- This gear carries a wheel and runs with it on a fixed pin, driving the next wheel of a servo's gearbox.
- Datum: pin axis, z = 0 at the lower end.
- Pin: hardened steel, 2.97 mm across, greased.
- Wheel carried: a steel disc 1.2 mm thick, z = 0 to 1.2. It brings 0.13 N m at 2,280 rpm and must neither slip nor wobble.
- Wheel driven: 56 teeth, module 0.4, 20 degrees, shift -0.5, thinned 0.06 mm; centres 13.8 mm; teeth at z = 1.8 to 3.6.
- Mesh backlash: 0.08 mm.
- Axial room: a brass face at z = -0.1 and another gear at z = 4.1.
- 20,000 a year.

Centres of 13.8 mm at module 0.4 leave 13 teeth for this side. Unshifted, 13 teeth would be undercut. A shift of +0.5 prevents that and lifts the root to 4.6 mm, which leaves 0.8 mm of steel around the bore.

The teeth carry 0.13 N m / 2.6 mm = 50 N on a face of 1.8 mm. I estimate the flank stress at 1,200 MPa, still to be tested, so the steel is 16MnCr5, hobbed, case-hardened to 58 HRC and ground in the bore. The bore is 3.0 mm and runs on the pin without a bush.

For the first 1.2 mm the teeth are turned down to 5.4 mm across. This toothed spigot enters a matching socket in the wheel, which drives it by form; the full teeth above it are the shoulder that squares the disc. Pressing the wheel on closes the bore slightly, so it is ground 0.015 mm wider there. The gear is 4 mm long, which leaves 0.1 mm at each end.

The part in CadQuery (millimetres):

```python
"""First pinion."""

import math
import cadquery as cq

LEAD_IN = 0.3


class Gear:
    """A mesh's backlash is the sum of its thinnings; the wheel takes most of it, so that the pinion keeps its tips."""

    def __init__(self, module, teeth, shift, thinning):
        self.module, self.teeth, self.shift, self.thinning = module, teeth, shift, thinning


PINION_1 = Gear(0.4, 13, 0.5, 0.02)
PRESSURE_ANGLE, TOOTH_CHAMFER = 20, 0.2
WHEEL_1_B = 1.2
PINION_1_L = 4
SPIGOT_1_D = 5.4
BORE, BORE_CHAMFER, BORE_EASE = 3, 0.15, 0.015  # a pinion's bore is ground wider under its wheel, which closes it again when pressed on


def slope(degrees):
    return math.tan(math.radians(degrees))


def polar(radius, radians):
    return radius * math.cos(radians), radius * math.sin(radians)


def tip_r(gear):
    return gear.module * (gear.teeth / 2 + 1 + gear.shift)


def root_r(gear):
    return gear.module * (gear.teeth / 2 - 1.25 + gear.shift)


def base_r(gear):
    return gear.module * gear.teeth / 2 * math.cos(math.radians(PRESSURE_ANGLE))


def half_tooth(gear, r):
    """Half the angle that an involute tooth spans at radius r."""
    thickness = gear.module * (math.pi / 2 + 2 * gear.shift * slope(PRESSURE_ANGLE)) - gear.thinning
    roll = math.acos(min(base_r(gear) / r, 1))
    return thickness / (gear.module * gear.teeth) + slope(PRESSURE_ANGLE) - math.radians(PRESSURE_ANGLE) - math.tan(roll) + roll


def tooth_gaps(gear, length):
    """All gaps of a gear that has a tooth on +X."""
    middle, root, start, end = math.pi / gear.teeth, root_r(gear), base_r(gear), tip_r(gear) + gear.module / 10
    radii = [start + (end - start) * (k / 5) ** 1.5 for k in range(6)]
    flanks = [[polar(r, middle + side * (middle - half_tooth(gear, r))) for r in radii] for side in (-1, 1)]
    feet = [polar(root, middle + side * (middle - half_tooth(gear, start))) for side in (-1, 1)]
    gap = (
        cq.Workplane("XY")
        .moveTo(*feet[0])
        .lineTo(*flanks[0][0])
        .spline(flanks[0][1:], includeCurrent=True)
        .lineTo(*polar(end + gear.module / 4, middle))
        .lineTo(*flanks[1][-1])
        .spline(flanks[1][-2::-1], includeCurrent=True)
        .lineTo(*feet[1])
        .threePointArc(polar(root, middle), feet[0])
        .close()
        .extrude(length)
    )
    return cq.Workplane("XY").polarArray(0, 0, 360, gear.teeth).eachpoint(lambda loc: gap.val().moved(loc))


def pinion_outline(gear, length, spigot_d=None, spigot_l=0):
    """The outside of the turned blank; a spigot lies at z = 0."""
    r, c = tip_r(gear), TOOTH_CHAMFER
    foot = [(spigot_d / 2 - LEAD_IN, 0), (spigot_d / 2, LEAD_IN), (spigot_d / 2, spigot_l)] if spigot_d else []
    return [*foot, (r - c, spigot_l), (r, spigot_l + c), (r, length - c), (r - c, length)]


def pinion_bore(length, bore, spigot_l):
    """From the far end back to z = 0."""
    b, c, eased = bore / 2, BORE_CHAMFER, (bore + BORE_EASE) / 2
    foot = [(b, spigot_l + LEAD_IN), (eased, spigot_l), (eased, c)] if spigot_l else [(b, c)]
    return [(b + c, length), (b, length - c), *foot, (b + c, 0)]


PINION_1_SIZES = PINION_1, PINION_1_L, BORE, SPIGOT_1_D, WHEEL_1_B


def pinion(gear, length, bore, spigot_d=None, spigot_l=0):
    blank = (
        cq.Workplane("XZ")
        .polyline(pinion_outline(gear, length, spigot_d, spigot_l) + pinion_bore(length, bore, spigot_l))
        .close()
        .revolve(360, (0, 0, 0), (0, 1, 0))
    )
    return blank.cut(tooth_gaps(gear, length))


result = pinion(*PINION_1_SIZES)
```
